Track rollers sit on fixed shafts between the two walls of a welded frame, whose width varies from frame to frame. Something must fill the gap at each shaft end before the bolts are tightened. Heights are from the shaft's axis.

- The gap is nominally 1.5 mm and must be adjustable in the depot.
- The shaft's end is 23 mm across, with a flat 9 mm above its axis. An M12 bolt passes through the wall into it.
- The shaft end lies in a notch 23.4 mm wide, open below and closed 9 mm above.
- The filler goes in from below, with the roller already in place. The wall's lower edge is 23 mm down, and nothing may hang beneath it.
- It is wet and muddy, and the piece must come out again years later.
- 3,200 are used a year.

A flat fork can be pushed up from below, even past a loosely fitted bolt. Its slot is 13.5 mm wide and open at the top, so the two legs straddle the M12 bolt.

Width is 22.4 mm, which leaves 0.5 mm a side in the notch. The shim reaches from 8 mm above the axis to 22 below: 1 mm short of the notch's top, and 1 mm inside the wall's lower edge. The solid part below the bolt gives something to push and pull on.

Thickness is 1.5 mm for the nominal gap. The same outline cut from thinner or thicker sheet makes up a set, so the fitter picks one to suit each frame.

Stainless 304 won't rust itself into the notch. Laser cutting needs no tooling, and tumbling takes off the burrs that would spoil the fit.

CAD program (CadQuery, mm):

```python
"""Roller shim. Slid up between a shaft's end and the wall; its thickness is chosen to suit the welded channel."""

import cadquery as cq

CARCASS = 27
LUG_H = 20
ROLLER_R = 47
ROLLER_Z = CARCASS + LUG_H + ROLLER_R
ROLLER_FLAT = 9
ROLLER_SHIM_T = 1.5
NOTCH_W = 23.4
FRAME_BOTTOM = 71
CLEAR = {5: 5.5, 6: 6.6, 8: 9, 10: 11, 12: 13.5}

height = ROLLER_Z + ROLLER_FLAT - FRAME_BOTTOM - 2

slot = (
    cq.Workplane("XY")
    .center(0, ROLLER_FLAT)
    .slot2D(2 * ROLLER_FLAT + CLEAR[12], CLEAR[12], 90)
    .extrude(ROLLER_SHIM_T, both=True)
)

shim = (
    cq.Workplane("XY", origin=(0, ROLLER_FLAT - 1 - height / 2, 0))
    .box(NOTCH_W - 1, height, ROLLER_SHIM_T)
    .edges("|Z")
    .fillet(1)
    .cut(slot)
)

result = shim
```
